This axle carries the two wheels of a pipe-welding frame that one person pulls over rough, muddy ground. All positions are measured from its middle, the same on both sides.

- Pillow blocks UCP 205, bore 25 mm, centred at 147 mm. The axle is pushed in from one side through both and held by their set screws.
- Each wheel is centred at 247 mm and runs on two 6202 bearings, bore 15 mm. Their inner rings lie at 223 to 234 mm and 260 to 271 mm, with a loose spacer between them. The rings are 21.4 mm in outside diameter; beyond that comes the seal.
- A washer, 15 mm in the bore and 2.5 mm thick, and an M14 dome nut with 16.8 mm of depth clamp the rings.

With pipes aboard the wheels carry 1.8 kN together, and on uneven ground one may take it all. We need 400 a year.

Since both pillow blocks have a 25 mm bore, I start from 25 mm C45 bar and turn only the ends. The finish is zinc, masked where parts must fit.

The weakest place is the inner end of the wheel seat. There 1.8 kN acts 24 mm away: 43 N·m on a diameter of 14.98 mm gives 131 N/mm². At the pillow block it is 180 N·m on 25 mm, or 117 N/mm². C45 carries both.

A collar of 20 mm, 4 mm long, stands between the thick part and the seat. It pushes on the inner ring alone, where a 25 mm shoulder would also cover part of the seal.

The seat stops 2 mm inside the outer bearing and a 3 mm relief follows. The M14 thread can then begin within the washer and centre it, and the nut clamps the rings without meeting the seat. The tip is at 289 mm, 1.3 mm short of the bottom of the dome nut.

CAD program (OpenSCAD, mm):

```openscad
// Axle.

$fn = 96;

EDGE = 0.5;  // broken edges
CHAMFER = 1;  // chamfered ends
AXLE_D = 25;
WHEEL_W = 50;
WHEEL_Y = 247;
BEARING_BORE = 15;
BEARING_SUNK = 1;
AXLE_COLLAR_D = 20;
AXLE_COLLAR_L = 4;
AXLE_THREAD_L = 18;
AXLE_SEAT_D = BEARING_BORE - 0.02;  // 6202 inner rings, clamped by the M14 nut
BEARING_OUT = WHEEL_W / 2 - BEARING_SUNK;
// the relief begins under the outer bearing, so that the thread centres the washer
AXLE_RELIEF_D = 11;
AXLE_RELIEF_W = 3;
AXLE_SEAT_SHORT = 2;
AXLE_SHOULDER = WHEEL_Y - BEARING_OUT;
AXLE_SEAT_END = WHEEL_Y + BEARING_OUT - AXLE_SEAT_SHORT;
AXLE_TIP = WHEEL_Y + BEARING_OUT + AXLE_THREAD_L;
AXLE_END = [  // radius and place, from the tip inward
    [5.7, AXLE_TIP],
    [7, AXLE_TIP - 1.3],
    [7, AXLE_SEAT_END + AXLE_RELIEF_W],
    [AXLE_RELIEF_D / 2, AXLE_SEAT_END + AXLE_RELIEF_W],
    [AXLE_RELIEF_D / 2, AXLE_SEAT_END],
    [7, AXLE_SEAT_END],
    [AXLE_SEAT_D / 2, AXLE_SEAT_END - EDGE],
    [AXLE_SEAT_D / 2, AXLE_SHOULDER],
    [AXLE_COLLAR_D / 2, AXLE_SHOULDER],
    [AXLE_COLLAR_D / 2, AXLE_SHOULDER - AXLE_COLLAR_L],
    [AXLE_D / 2 - CHAMFER, AXLE_SHOULDER - AXLE_COLLAR_L],
    [AXLE_D / 2, AXLE_SHOULDER - AXLE_COLLAR_L - CHAMFER]
];

module axle() {
    rotate_extrude()
        polygon(concat(
            [[0, AXLE_TIP]],
            AXLE_END,
            [for (i = [len(AXLE_END) - 1 : -1 : 0]) [AXLE_END[i][0], -AXLE_END[i][1]]],
            [[0, -AXLE_TIP]]
        ));
}

axle();
```
